- Encloses the two-stage gear train of a robot vacuum's side brush, and guides the brush's shaft.
- Datum: brush axis; heights above the floor.
- Nylon shaft: 8.06 mm across at 25.4, tapering by 0.6 degrees a side down to 9.4. Its 28.2 mm gear lies on top, from 25.4 to 28.4.
- Intermediate gear: also 28.2 mm, 16.25 mm to the side, up to 32.4, on a 2 x 10 mm steel pin.
- Lid with the motor: underside at 33.2, its outer rim and screw lugs down to 32.4, screws of 2.2 mm at 8.1 along the gears' line and 16.7 to each side.
- Chassis: two posts with tops at 15.5, 12 along that line and 8 to each side, for 2.9 mm screws from below; a 13 mm hole in the floor, from 10 to 12.
- A 1 mm felt washer lies on the brush at 9.4.
- 0.12 N m at peak, 150 rpm, hair and dust.
- 200,000 a year.

The shaft is nylon and slow, so the case can be its bearing if it is acetal: the pair runs with little grease and needs no bush. A nose, 12.6 mm across, reaches down through the chassis' floor to 10.4 mm, where the felt closes it against hair. Its bore tapers with the shaft, so the clearance stays at about 0.24 mm over the whole length and both parts still leave their moulds.

The outline is two overlapping circles that clear the gears by about half a millimetre. The back is 1.6 mm thick. A raised ring round the bore carries the shaft's gear, and a blind seat holds the pin, whose other end the lid traps. The wall ends in a thin tongue for the lid, which keeps the grease in. Two feet, 7.5 mm long, stand on the chassis' posts.

The model, in CadQuery:

```python
"""Side gearbox. z = 0 is the underside of the case's back, 23 mm above the floor; x runs from the brush's axis toward the intermediate gear."""

import math
import cadquery as cq

WALL = 2
THIN = 1.6
DRAFT = 0.6
LEAN = math.tan(math.radians(DRAFT))
BOSS = 6
PILOT = 2.3
SMALL_BOSS = 4.6
SMALL_PILOT = 1.7
PIN = 2
SIDE_STAGES = [(0.5, 10, 55), (0.5, 10, 55)]
LAP = 0.8


def centres(stages):
    """Distance of each shaft from the motor's."""
    return [sum(m * (a + b) / 2 for m, a, b in stages[:k]) for k in range(len(stages) + 1)]


SIDE_SPAN = centres(SIDE_STAGES)[1]
SIDE_BOX_Z, SIDE_DEPTH, SIDE_NOSE_Z, SIDE_SEAT = 23, 10.2, 10.4, 15.5
SIDE_FEET, SIDE_EARS = [(12, 8), (12, -8)], [(SIDE_SPAN / 2, 16.7), (SIDE_SPAN / 2, -16.7)]
SHAFTS = [(0, 0), (SIDE_SPAN, 0)]
INNER_RADIUS = 14.7
RIM = SIDE_DEPTH - LAP
NOSE = SIDE_NOSE_Z - SIDE_BOX_Z
SEAT = SIDE_SEAT - SIDE_BOX_Z


def discs(d, points, start, end):
    """Straight discs between two heights, start below end."""
    return (
        cq.Workplane(origin=(0, 0, start))
        .pushPoints(points)
        .cylinder(end - start, d / 2, centered=(True, True, False))
    )


def drafted(d, points, start, end, draft=DRAFT):
    """Round solids, d across at start, that narrow toward end."""
    height = abs(end - start)
    cone = cq.Solid.makeCone(
        d / 2,
        d / 2 - height * math.tan(math.radians(draft)),
        height,
        cq.Vector(0, 0, start),
        cq.Vector(0, 0, 1 if end > start else -1),
    )
    return cq.Workplane().pushPoints(points).eachpoint(lambda loc: cone.moved(loc))


def pilot_holes(d, points, mouth, floor):
    """Drafted holes for thread-forming screws, d across half way down."""
    return drafted(d + abs(mouth - floor) * LEAN, points, mouth, floor)


def bosses(d, points, root, top):
    """Drafted bosses, d across at the top."""
    return drafted(d, points, top, root, -DRAFT)


# back and walls, with a tongue for the lid
case = (
    cq.Workplane()
    .union(drafted(2 * (INNER_RADIUS + WALL), SHAFTS, 0, RIM))
    .union(discs(2 * (INNER_RADIUS + 0.95), SHAFTS, RIM, SIDE_DEPTH))
    .cut(drafted(2 * INNER_RADIUS, SHAFTS, SIDE_DEPTH, THIN, 1))
)

# screw bosses for the lid
case = (
    case.union(bosses(SMALL_BOSS, SIDE_EARS, 0, RIM))
    .cut(discs(SMALL_BOSS + 0.3, SIDE_EARS, RIM, SIDE_DEPTH))
    .cut(pilot_holes(SMALL_PILOT, SIDE_EARS, RIM, SIDE_DEPTH - 8))
)

# seat for the gear's pin, which the lid traps
case = (
    case.union(discs(4.4, [(SIDE_SPAN, 0)], THIN, THIN + 0.6))
    .cut(discs(PIN + 0.05, [(SIDE_SPAN, 0)], THIN - 1, THIN + 0.6))
)

# nose around the brush's shaft
case = (
    case.union(drafted(12.6, [(0, 0)], 0, NOSE))
    .union(discs(11, [(0, 0)], THIN, THIN + 0.6))
    .cut(drafted(8.3, [(0, 0)], THIN + 0.6, NOSE))
)

# feet
case = (
    case.union(bosses(BOSS, SIDE_FEET, 0, SEAT))
    .cut(pilot_holes(PILOT, SIDE_FEET, SEAT, 0.6))
)

result = case
```
